- Carries an actuator's push down to the plug of a water valve. Heights are from the neck's rim, with the valve open.
- Actuator: pushes on the stem's top with up to 160 N, from 15.5 mm down to 11.5 mm.
- Plug carrier: 3.2 mm bore, 3.7 mm long, lower end at -21.5. Fitted from below, after the stem has come down through guide and seal.
- Rubber disc under the carrier: a 1.5 mm web with a 1.6 mm hole, then a 6 mm recess 1 mm deep. Its middle must be held up.
- Guide: 4 mm bore, -14 to -11.8.
- Two O-rings, 3.7 x 1.5, in 6.5 mm seats at -16 and 5.1.
- Return spring: lifts with 10 to 16 N through a washer of 4.3 mm bore and a DIN 6799 3.2 clip, whose underside is at 2.5.
- Water at 25 bar, -20 to 120 °C, glycol.
- Yearly need: 50,000.

Water pressure pushes the stem outward, and the actuator has to overcome that, so the stem is thin. At 3.95 mm, 25 bar gives 2.5 x 12.3 mm² = 31 N. The clip groove leaves 3.2 mm, where 160 N makes 20 MPa.

It is turned from 303 stainless, which cuts freely and resists rust in treated water, then ground where the O-rings run and tumbled.

The foot is a 3.24 mm knurled seat, pressed into the carrier's 3.2 mm bore up to a shoulder. Even if the shoulder took the whole push, it would bear 160 N / 2.5 mm² = 64 MPa. Below it, a 3 mm button on a 2 mm neck holds the disc. The neck is 1.2 mm long for a 1.5 mm web, so the rubber is squeezed.

The stem goes in foot first, and a cone from 3.7 to 3.95 mm above the shoulder opens the lower O-ring to its full width. But in its seat the ring's bore is only 6.5 - 2 x 1.5 = 3.5 mm, so the shoulder's 3.7 mm corner meets the rubber before the cone does, and can nick it. The foot must therefore go through under a thin fitting cap with a tapered nose, 3.3 mm inside and 3.8 mm outside, which comes off below before the carrier goes on. The chamfered top starts at 3.35 mm, so it opens the upper ring without cutting it.

The model, in build123d:

```python
"""Stem, drawn from the lower end of the carrier's bore, 21.5 mm below the neck's rim; names that end in _Z are heights above the valve's base.
With its clip on, it goes foot first through washer, spring, guide and seal; then the carrier is pressed on its knurled seat."""

from build123d import *

CLOSING_HEIGHT = 11.5
EDGE, PLAY, PRESS = 0.5, 0.1, 0.04  # broken edge, running clearance, interference
STROKE = 4
NECK_Z = 65.5
FLOOR_Z = 36.5
SEAT_FLANGE_T = 1
DISC_T = 2.5
CARRIER_T = 1.5
CARRIER_HUB = (7, 2.2)
STEM_D = 4
SPIGOT_D = 3.2
BUTTON_D = 3
BUTTON_NECK = (2, 1.2)
STEM_LEAD = (3.7, 0.4)  # lower diameter and length of the cone above the shoulder
SPRING_Z = 53.7
RETURN_SPRING = dict(wire=0.8, outer=8, active_coils=7, free_length=21, fitted_length=13.5)  # 10 to 16 N
WASHER, CLIP = (4.3, 9, 0.8), (3.2, 7, 0.6)  # bore, outside and thickness of ISO 7089 M4 and DIN 6799 3.2
DISC_Z = FLOOR_Z + SEAT_FLANGE_T + STROKE
CARRIER_Z = DISC_Z + DISC_T
WASHER_Z = SPRING_Z + RETURN_SPRING["fitted_length"]
STEM_TOP_Z = NECK_Z + CLOSING_HEIGHT + STROKE
CUT = Mode.SUBTRACT


def section(outline):
    """The half section of a turned shape, in the XZ plane."""
    return Face(Wire.make_polygon([(d / 2, 0, z) for d, z in outline]))


def turn(outline, mode=Mode.ADD):
    """Adds or cuts a solid of revolution about Z; its ends are flat."""
    ends = [(0, z) for d, z in (outline[-1], outline[0]) if d]
    revolve(section(outline + ends), Axis.Z, mode=mode)


def groove(mouth, root, z, width):
    revolve(section([(mouth, z), (root, z), (root, z + width), (mouth, z + width)]), Axis.Z, mode=CUT)


CARRIER_H = CARRIER_T + CARRIER_HUB[1]
STEM_OD, STEM_L = STEM_D - PLAY / 2, STEM_TOP_Z - CARRIER_Z
STEM_FOOT = [(BUTTON_NECK[0], -DISC_T), (BUTTON_D, -BUTTON_NECK[1] - EDGE), (BUTTON_D, 0), (SPIGOT_D + PRESS, 0.3), (SPIGOT_D + PRESS, CARRIER_H),
             (STEM_LEAD[0], CARRIER_H), (STEM_OD, CARRIER_H + STEM_LEAD[1])]
STEM_TOP = [(STEM_OD - 0.6, STEM_L), (STEM_OD, STEM_L - 0.8)]
STEM_GROOVES = [(BUTTON_D, BUTTON_NECK[0], -BUTTON_NECK[1], BUTTON_NECK[1]), (STEM_OD, CLIP[0], WASHER_Z + WASHER[2] - CARRIER_Z, CLIP[2] + 0.05)]

with BuildPart() as stem:
    turn(STEM_FOOT + STEM_TOP[::-1])
    for g in STEM_GROOVES:
        groove(*g)

result = stem.part
```
